- Carries the lower bearing of an upright lead screw that lifts a robot's mast, directly above its gearmotor.
- Datum: top of a 6 mm floor plate, on the screw's axis.
- Bearing: 6002 (32 mm outside, 9 mm wide). The screw's shoulder rests on its inner ring 30 mm above the floor. Below it runs a 15 mm journal.
- Floor: a reamed 22 mm hole, whose lower 2.5 mm is taken by the motor's pilot; four M4 threads on a 43 mm circle.
- Four motor screws stand in the floor on a 32 mm circle, midway between those threads, with heads 7 mm across and 4 mm high.
- An M4 set screw in the journal, 12 mm up and in line with one motor screw, must be reached from the side.
- Load: 575 N downward at most.
- 200 a year.

Motor and bearing must share one axis, or the screw whips and the bearing wears. So a short spigot, 21.98 mm across and 3 mm long, enters the same reamed hole as the motor's pilot and leaves half a millimetre between them.

The body is turned from aluminium bar to 54 mm across, 30 mm high, with the spigot kept true to the seat. The seat is bored to 32.01 mm, so the bearing slides in by hand. It rests on a ledge with a 28 mm bore, which touches the outer ring only. At 575 N that ledge sees about 3 MPa.

Below it the bore narrows to 17 mm, 1 mm clear of the journal all round. Four long M4 screws pass right through the body. Pockets 8 mm across and 5 mm deep cover the motor screws' heads. A 6 mm side hole, 12 mm up, lets a key reach the set screw; it clears the pocket below it by 4 mm.

The model, in build123d:

```python
"""Thrust housing. Carries the lead screw's lower bearing. Its spigot shares a bore with the motor's pilot."""

import math
from build123d import *

FLOOR_Z = 353
BEARING_W = 9
LIP_D = 28
JOURNAL_D = 15.01
SEAT_D = 32.01
HOUSING_D, HOUSING_H, HOUSING_PCD = 54, 12, 43
LIFT_MOTOR_PCD, LIFT_SET_Z, THRUST_H = 32, 365, 30
PILOT_D, PILOT_PLAY = 22, 0.02  # one reamed hole in the frame floor centres both the motor and the thrust housing
HIGH = (Align.CENTER, Align.CENTER, Align.MAX)


def sin(a):
    return math.sin(math.radians(a))


def cos(a):
    return math.cos(math.radians(a))


def turned(a, x, y):
    """The point (x, y), turned a degrees about z."""
    return x * cos(a) - y * sin(a), x * sin(a) + y * cos(a)


def radial(a, r, z):
    """The place on the body at angle a whose z points outward and whose y points up."""
    return Plane((*turned(a, 0, -r), z), x_dir=(*turned(a, 1, 0), 0), z_dir=(*turned(a, 0, -1), 0)).location


def outline(line):
    """The face inside a closed line of (x, y) or (x, y, corner radius) points."""
    p = [Vector(q[0], q[1]) for q in line]
    corners = []
    for q, before, at, after in zip(line, p[-1:] + p, p, p[1:] + p[:1]):
        u, v, r = (before - at).normalized(), (after - at).normalized(), q[2] if len(q) > 2 else 0
        half = math.acos(max(-1, min(1, u.dot(v)))) / 2
        corners.append((at + u * (r / math.tan(half)), at + (u + v).normalized() * (r / math.sin(half) - r), at + v * (r / math.tan(half))) if r else (at,))
    with BuildSketch() as sketch:
        with BuildLine():
            for this, following in zip(corners, corners[1:] + corners[:1]):
                if len(this) == 3:
                    ThreePointArc(*this)
                if (following[0] - this[-1]).length > 1e-6:
                    Line(this[-1], following[0])
        make_face()
    return sketch.face()


def spun(section):
    """A section of (radius, height), revolved about z."""
    with BuildPart() as ring:
        revolve(Plane.XZ * section, Axis.Z)
    return ring.part


def circle_of(r, angles):
    return [turned(a, 0, -r) for a in angles]


def above(points, z):
    return [Pos(x, y, z) for x, y in points]


def below(points, z):
    return [Pos(x, y, z) * Rot(180, 0, 0) for x, y in points]


def drill(places, d, depth, start=0):
    """Holes down the -z of each place, from start above it."""
    with Locations(*[at * Pos(0, 0, start) for at in places]):
        Cylinder(d / 2, depth + start, align=HIGH, mode=Mode.SUBTRACT)


CLEAR = {3: 3.4, 4: 4.5, 5: 5.5, 6: 6.6}  # ISO 273, medium
HOUSING_HOLES = circle_of(HOUSING_PCD / 2, (0, 90, 180, 270))
LIFT_MOTOR_HOLES = circle_of(LIFT_MOTOR_PCD / 2, (45, 135, 225, 315))
HOUSING_BORE = [(SEAT_D / 2 + 0.5, 0), (SEAT_D / 2, 0.5), (SEAT_D / 2, BEARING_W), (LIP_D / 2, BEARING_W), (LIP_D / 2, HOUSING_H)]
THRUST_BORE = [(r, THRUST_H - z) for r, z in HOUSING_BORE] + [(JOURNAL_D / 2 + 1, THRUST_H - HOUSING_H), (JOURNAL_D / 2 + 1, -3)]
THRUST_LINE = [((PILOT_D - PILOT_PLAY) / 2 - 0.5, -3), ((PILOT_D - PILOT_PLAY) / 2, -2.5), ((PILOT_D - PILOT_PLAY) / 2, 0), (HOUSING_D / 2 - 0.5, 0),
               (HOUSING_D / 2, 0.5), (HOUSING_D / 2, THRUST_H - 0.5), (HOUSING_D / 2 - 0.5, THRUST_H)]

with BuildPart() as housing:
    add(spun(outline(THRUST_LINE + THRUST_BORE)))
    drill(above(HOUSING_HOLES, THRUST_H), CLEAR[4], THRUST_H)
    drill(below(LIFT_MOTOR_HOLES, 0), 8, 5)  # over the motor's screws
    drill([radial(45, HOUSING_D / 2, LIFT_SET_Z - FLOOR_Z)], 6, HOUSING_D / 2)  # reaches the set screw

result = housing.part
```
